This plate closes the underside of a drone and cools its main processor. x runs aft, y sideways, z up.

- It bears against the hull's underside at z = 8, which is flat from x = 2 to 121 and over y = ±33, with rounded edges beyond.
- The hull's opening above it runs from x = 15 to 108 over y = ±27, and from x = 5 to 118 over y = ±19. The hull's gate marks stand on its underside at x = 19 and 85, y = ±30.
- The circuit board's lower face is at z = 17, with 2.2 mm holes at x = 20 and 102, y = ±21.
- The processor hangs below the board at (78, 14): 14 × 14 mm, face at z = 15.6, 4 W. A soft 2 mm thermal pad should be squeezed to about 1.55 mm.
- Screws for four landing legs pass at x = 10 and 113, y = ±27.
- Two camera lenses of 7 mm look down at x = 38.5 and 84.5, y = 0. A 7 mm lamp sits at (32, 13), and charging wires pass at (58, -11). They lead to a contact plate, 16 × 32 × 1 mm, which is glued to the underside over that hole, with its middle at (61.5, 0).
- When landed, a ridge across the dock rises to z = 3.5 at x = 61.5.
- Rain and grit. 4,000 a year.

Heat must travel from one small chip to the outside air, so the cover itself becomes the cooler. Die-cast A380 conducts well and forms fins, posts and pedestal in one shot.

The plate is 117 × 65 mm and 1.5 mm thick. A 16 mm square pedestal rises to z = 14.05, which leaves 1.55 mm for the thermal pad. It is hollow beneath, to keep the wall even. Four posts carry the board at z = 17 and are tapped M2.

Six rows of fins, 3 mm deep, bring the outer surface to about 0.010 m². In still air at 10 W/m²K, 4 W then warms it by about 40 K; flight cools it further. The fins break off for 12 mm in the middle, since their tips at z = 3.5 would touch the dock's ridge.

Holes for legs, lenses, lamp and wires are cast in.

The plate is bedded on the hull in sealant, since a dry joint would let rain in: the four recesses for the gate marks reach from y = 26.5 to beyond the plate's edge at 32.5, and each would leave a channel 0.5 mm deep into the hull's opening. A 2 mm bead of sealant that stays soft runs round the rim, close outside the opening, and straight across these recesses. Squeezed to their 0.5 mm, it spreads to about 6 mm and shuts them. Lenses and lamp are glued in all round.

The part in CadQuery (millimetres):

```python
"""Belly plate."""

import cadquery as cq

LEGS_X = (10, 113)
LEGS_Y = 27
TUB_Z = 8
LEGS = [(x, side * LEGS_Y) for x in LEGS_X for side in (-1, 1)]
BELLY_T, BELLY_X = 1.5, sum(LEGS_X) / 2
CORE_Z = 17
CORE_HOLES = [(x, y) for x in (20, 102) for y in (-21, 21)]
BASELINE, LENS_D = 46, 7  # stereo cameras

BELLY_Z, PROCESSOR_AT, PEDESTAL_Z = TUB_Z - BELLY_T, (78, 14), CORE_Z - 2.95  # the thermal pad is squeezed from 2 to 1.55
HULL_GATES = [(x, y) for x in (19, 85) for y in (-30, 30)]
CONTACT_HOLE = (BELLY_X - 3.5, -11)
LAMP_AT = (32, 13)


def pedestal(z, height, inset=0):
    """The processor's pedestal, moved inward by inset and narrowing upward."""
    size = 16 - 2 * inset
    profile = cq.Sketch().rect(size, size).vertices().fillet(3 - inset)
    return cq.Workplane("XY", origin=(*PROCESSOR_AT, z)).placeSketch(profile).extrude(height, taper=4)


plate = (
    cq.Workplane("XY", origin=(BELLY_X, 0, BELLY_Z))
    .box(117, 65, BELLY_T, centered=(True, True, False))
    .edges("|Z")
    .fillet(5)
)

# cooling fins
fin_length = 103 - (BELLY_X + 6)
fins = (
    cq.Workplane("XY", origin=(0, 0, BELLY_Z))
    .pushPoints([
        (BELLY_X + way * (6 + fin_length / 2), y)
        for y in (-30, -26.5, -23, 23, 26.5, 30)
        for way in (-1, 1)
    ])
    .rect(fin_length, 1.5)
    .extrude(-3, taper=3)
)
plate = plate.union(fins)

plate = plate.union(pedestal(TUB_Z, PEDESTAL_Z - TUB_Z))
plate = plate.cut(pedestal(BELLY_Z, PEDESTAL_Z - BELLY_T - BELLY_Z, inset=BELLY_T))

pegs = (
    cq.Workplane("XY", origin=(0, 0, TUB_Z))
    .pushPoints(CORE_HOLES)
    .circle(5 / 2)
    .extrude(CORE_Z - TUB_Z, taper=2)
)
plate = plate.union(pegs)

# room for the hull's gate marks; the rim's bead of sealant shuts them
gates = (
    cq.Workplane("XY", origin=(0, 0, TUB_Z))
    .pushPoints(HULL_GATES)
    .circle(7 / 2)
    .extrude(-0.5, taper=10)
)
plate = plate.cut(gates)

cameras = [(BELLY_X + way * BASELINE / 2, 0) for way in (-1, 1)]
for spots, d in (
    (LEGS, 2.8),
    ([CONTACT_HOLE], 7),
    ([LAMP_AT], 7.2),
    (cameras, LENS_D + 0.3),
):
    plate = plate.cut(
        cq.Workplane("XY", origin=(0, 0, BELLY_Z)).pushPoints(spots).circle(d / 2).extrude(BELLY_T)
    )

for d, depth in ((2, 5), (1.6, 6.5)):
    plate = plate.cut(
        cq.Workplane("XY", origin=(0, 0, CORE_Z)).pushPoints(CORE_HOLES).circle(d / 2).extrude(-depth)
    )

result = plate
```
